- A large, soft ear for a toy dog; it gives the dog its outline and will be pulled and bent.
- Datum: the neck's pivot; x to the dog's left, y back, z up.
- The head's rear shell has a slot, 3.2 mm along y and 12.2 mm wide, centred on y = 19.9. It runs outward and up at 45° on a line through x = 26.5, z = 68.5.
- Inside, a boss for a screw ends at y = 21.4, at x = 34.6, z = 76.6. It is reached from the front before the face goes on.
- The ear must sit close on the rounded shell, and stay within x = 85 and z = 130.
- Pull: 70 N.
- 100,000 a year of this hand.

An ear that is bent daily should give rather than snap, and should be soft if a child falls on it. So it is TPE, solid and 6.5 mm thick at the back.

In section it is an L: a back that fans out from the head, and a rim that turns forward. That gives the look of a deep ear without a deep block of rubber. The rim has 2.5° of draft, so the ear is pulled backward without slides. Its underside follows the head with a 0.15 mm gap.

A tenon, 3 × 12 mm, goes through the slot and is screwed to the boss through a 2.5 mm hole. At the hole, 70 N / (9.5 × 3 mm) = 2.5 MPa. Behind it about 5.7 mm of tenon resists tearing out, at 2 MPa. A washer-head screw keeps the soft hole from slipping over the head. The pull still has to be tested on the chosen grade.

CAD program (CadQuery, mm):

```python
"""Ear left."""

import math
import cadquery as cq

SKIN_DRAFT = 1.5
PASS_HOLE = 2.5
HEAD_OUTLINE = [(0, 7.2), (12, 8.2), (22, 11.2), (32, 15.5), (44, 22.5), (51.5, 32), (54, 45), (54, 62), (52, 77), (47.5, 88), (39, 101), (26, 111.3), (13, 115.8), (0, 117)]
BACK_POLE, BACK_DEPTH = 58, 46
EAR_FAN, EAR_T, EAR_ROOT, EAR_DRAFT = (30, 65), 6.5, 15, 2.5
EAR = [(32, 55, -14, 21), (36, 56.5, -15, 22), (47, 56, -11, 22), (62, 56.5, -6, 22), (77, 55, -1, 22), (88, 50.5, 2, 20.5), (102, 40, 4, 19)]  # angle, reach, front rim, back
TENON_AT, TENON_ANGLE, TENON, TENON_Y, TENON_SCREW = (26.5, 68.5), 45, (4.5, 31, 12), (18.4, 21.4), 11.5  # ear's root: from, to, width
BACK_PLANE = cq.Plane((0, 0, 0), (-1, 0, 0), (0, 1, 0))


def sin(angle):
    return math.sin(math.radians(angle))


def cos(angle):
    return math.cos(math.radians(angle))


def tan(angle):
    return math.tan(math.radians(angle))


def toward(at, far, angle):
    return at[0] + far * cos(angle), at[1] + far * sin(angle)


def through(rows, at):
    """The row at a station, on curves that pass through the given rows and never overshoot them."""
    k = min(max(sum(r[0] <= at for r in rows) - 1, 0), len(rows) - 2)
    rate = lambda i, c: (rows[i + 1][c] - rows[i][c]) / (rows[i + 1][0] - rows[i][0])

    def slope(i, c):
        p, q = rate(max(i - 1, 0), c), rate(min(i, len(rows) - 2), c)
        return 2 * p * q / (p + q) if p * q > 0 else 0

    h = rows[k + 1][0] - rows[k][0]
    t = min(max((at - rows[k][0]) / h, 0), 1)
    return [(1 + 2 * t) * (1 - t) ** 2 * rows[k][c] + t * (1 - t) ** 2 * h * slope(k, c) + t * t * (3 - 2 * t) * rows[k + 1][c] + t * t * (t - 1) * h * slope(k + 1, c) for c in range(1, len(rows[0]))]


def loop(points):
    """A smooth closed curve through points."""
    way = ((points[1] - points[-1]) * 8 - points[2] + points[-2]) * (1 / 12)
    edge = cq.Edge.makeSpline([*points, points[0]], tangents=[way, way], parameters=list(range(len(points) + 1)), scale=False)
    return cq.Wire.assembleEdges([edge])


def both_sides(half):
    """A closed outline from its right half, which begins and ends on the middle line."""
    return [*half, *[(-x, y) for x, y in half[-2:0:-1]]]


def inset(rings, wall):
    """The contours of a dome, moved inward by a wall's thickness."""
    normal = lambda i, j: (rings[i][(j + 1) % len(rings[i])] - rings[i][j - 1]).cross(rings[i + 1][j] - rings[max(i - 1, 0)][j]).normalized()
    moved = [[p - normal(i, j) * wall for j, p in enumerate(row)] for i, row in enumerate(rings[:-1])]
    return [[cq.Vector(p.x, p.y, 0) for p in moved[0]], *moved[1:], [p - cq.Vector(0, 0, wall) for p in rings[-1]]]


def dome(plane, rings, wall, past):
    """A loft through contours, from the rim on the plane up to a small crown. With wall, the room inside; it runs on past the rim."""
    rings = inset(rings, wall)
    rings = [[p - cq.Vector(0, 0, past) for p in rings[0]], *rings]
    return cq.Solid.makeLoft([loop([plane.toWorldCoords(p) for p in row]) for row in rings])


def head_rings():
    outline = cq.Edge.makeSpline([cq.Vector(*p) for p in HEAD_OUTLINE], tangents=[cq.Vector(1, 0, 0), cq.Vector(-1, 0, 0)], scale=False)
    half = [HEAD_OUTLINE[0], *[outline.positionAt(j / 36).toTuple()[:2] for j in range(1, 36)], HEAD_OUTLINE[-1]]
    rim, pole = [cq.Vector(*p) for p in both_sides(half)], cq.Vector(0, BACK_POLE, 0)
    rings, count = [], 14
    for i in range(count):
        up = 87 * i / (count - 1)
        row = [pole + (p - pole) * (cos(up) * (1 - tan(SKIN_DRAFT) * sin(up))) for p in rim]
        rings.append([cq.Vector(p.x, p.y, BACK_DEPTH * sin(up)) for p in row])
    return rings


def ear_spine(angle):
    """The middle line of the ear's L-shaped section, from root to front rim: radius, y, the way it faces, share of the thickness."""
    reach, front, back = through(EAR, angle)
    r, y = reach - EAR_T / 2 - 0.5, back - EAR_T / 2
    roof = y - front - EAR_T / 2
    bend = min(7, 0.8 * roof)
    return [*[(EAR_ROOT + (r - bend - EAR_ROOT) * k / 4, y, 90, 1) for k in range(4)],
            *[(r - bend + bend * cos(a), y - bend + bend * sin(a), a, 0.9) for a in (90, 60, 30, 0)],
            *[(r + tan(EAR_DRAFT) * (roof - bend) * k / 3, y - bend - (roof - bend) * k / 3, 0, 0.9) for k in (1, 2, 3)]]


def ear_point(angle, r, y):
    across = (TENON_Y[1] - y) * tan(EAR_DRAFT)
    return cq.Vector(EAR_FAN[0] + r * cos(angle) - across * sin(angle), y, EAR_FAN[1] + r * sin(angle) + across * cos(angle))


def ear_body():
    """Sections that fan out from a point in the head; the first ones thin down to the round outer edge."""
    edge, sections = EAR[0][0], []
    gaps = [6] * 4 + [3.5] * 6 + [2.6] * 4 + [3.5] * 6 + [6] * 4
    steps = [sum(gaps[:i]) for i in range(len(gaps) + 1)]
    for angle, fill in [(edge, 0.3), (edge + 0.7, 0.6), (edge + 1.8, 0.83), (edge + 3.3, 0.97), (edge + 5.2, 1), (edge + 7.5, 1), (edge + 10, 1), (edge + 13, 1), (edge + 16.3, 1), *((a, 1) for a in range(52, 103, 5))]:
        spine, half = ear_spine(angle), fill * EAR_T / 2
        off = lambda r, y, a, t: ear_point(angle, r + t * cos(a), y + t * sin(a))
        points = [off(r, y, a, half * t) for r, y, a, t in spine] + [off(*spine[-1][:2], a, half) for a in (-45, -90, -135)] + [off(r, y, a, -half * t) for r, y, a, t in spine[::-1]]
        sections.append(cq.Wire.assembleEdges([cq.Edge.makeSpline(points, parameters=steps), cq.Edge.makeLine(points[-1], points[0])]))
    return cq.Solid.makeLoft(sections)


TENON_PLANE = cq.Plane((TENON_AT[0], sum(TENON_Y) / 2, TENON_AT[1]), (0, 1, 0), (cos(TENON_ANGLE), 0, sin(TENON_ANGLE)))
EAR_SCREW = toward(TENON_AT, TENON_SCREW, TENON_ANGLE)


def ear_tenon():
    return (
        cq.Workplane(TENON_PLANE)
        .workplane(offset=TENON[0])
        .rect(TENON_Y[1] - TENON_Y[0], TENON[2])
        .extrude(TENON[1] - TENON[0])
    )


def ear_hole():
    start = TENON_Y[0] - 0.5
    return cq.Workplane("XZ", origin=(0, start, 0)).moveTo(*EAR_SCREW).circle(PASS_HOLE / 2).extrude(start - 70)


def make_ear_left():
    return (
        cq.Workplane(obj=ear_body())
        .cut(cq.Workplane(obj=dome(BACK_PLANE, head_rings(), -0.15, 6)))
        .union(ear_tenon())
        .cut(ear_hole())
    )


result = make_ear_left()
```
